- One sheet of the iron core that carries a servo motor's magnets and passes their torque to the shaft.
- Shaft seat: 20.04 mm, with a groove 4 mm wide and 1.4 mm deep.
- Magnets: two rows of eight, each row on 35 mm of core. They are 12.5 mm wide, with a curved foot of 17.7 mm radius, and are bonded on. A bandage of glass tape holds them down at speed.
- The second row must stand 7.5° round from the first, to cancel cogging. The shaft has only the one groove.
- End plates press on both ends of the core; inside a 31.6 mm circle they are relieved by 0.5 mm.
- The field in the core is nearly steady.
- Load: 8.1 Nm peak, about 29 N on each magnet's side; 6000 rpm.
- Supply: 2,800,000 sheets a year. Budget for one die only.

A nearly steady field makes few eddy currents, so 0.5 mm M400-50A will do, and 35 mm of core takes 70 sheets instead of a hundred thinner ones. They are stamped in a progressive die.

One die must serve both rows. The key tab lies 3.75° off one of the eight ribs. If a pack is turned over, the offset changes sides, and the two rows stand 7.5° apart on one groove.

The ribs are 1 mm wide and 0.6 mm high on the 35.4 mm core. They space the magnets and take the 29 N if a bond fails. The tab is 3.96 mm wide and 1.2 mm high, so it clears the groove's floor by 0.2 mm.

Four half-sheared pegs, 2 mm across and 0.25 mm high, lock each sheet to the next. They sit midway between bore and rim. But if all sheets have pegs, each pack also locks to the next, and they leave the die as one endless column. In the first sheet of each pack, the die therefore pierces four 2 mm holes right through in place of the pegs. This sheet lies against the end plate, and the next sheet's pegs lock into its holes. Nothing then stands out of the pack, and the end plate's 0.5 mm relief is room to spare. The program models both: its result is the sheet with pegs, of which a pack takes 69, and `first_sheet` is the pierced one.

CAD program (CadQuery, mm):

```python
"""Rotor lamination. Half-sheared pegs lock the sheets into a pack in the die. The tab lies half the skew off a rib: turned over, the same pack makes the other row."""

import math
import cadquery as cq

POLES, SKEW = 8, 7.5
CORE_D = 35.4
CORE_BORE = 20
ROTOR_SHEET = 0.5
INTERLOCK_D, INTERLOCK_H, INTERLOCK_CIRCLE = 2, 0.25, 27.6
POLE_RIB_W, POLE_RIB_H = 1, 0.6
TAB_W = 4
TAB_H = 1.2


def polar(radius, angle):
    return radius * math.cos(math.radians(angle)), radius * math.sin(math.radians(angle))


def circle_of(diameter, count, start=0):
    return [polar(diameter / 2, start + k * 360 / count) for k in range(count)]


INTERLOCKS = circle_of(INTERLOCK_CIRCLE, 4, 45)

ribs = (
    cq.Workplane("XY")
    .polarArray(CORE_D / 2, SKEW / 2, 360, POLES)
    .rect(2 * POLE_RIB_H, POLE_RIB_W)
    .extrude(ROTOR_SHEET)
    .edges("|Z")
    .fillet(0.25)
)

tab = (
    cq.Workplane("XY")
    .center(0, CORE_BORE / 2)
    .rect(TAB_W - 0.04, 2 * TAB_H)
    .extrude(ROTOR_SHEET)
    .edges("|Z")
    .fillet(0.3)
)

bore = cq.Workplane("XY").circle(CORE_BORE / 2).extrude(ROTOR_SHEET).cut(tab)

blank = cq.Workplane("XY").circle(CORE_D / 2).extrude(ROTOR_SHEET).union(ribs).cut(bore)

pegs = (
    cq.Workplane("XY")
    .workplane(offset=ROTOR_SHEET)
    .pushPoints(INTERLOCKS)
    .circle(INTERLOCK_D / 2)
    .extrude(INTERLOCK_H)
)
pockets = cq.Workplane("XY").pushPoints(INTERLOCKS).circle(INTERLOCK_D / 2).extrude(INTERLOCK_H)

sheet = blank.union(pegs).cut(pockets)

result = sheet
```
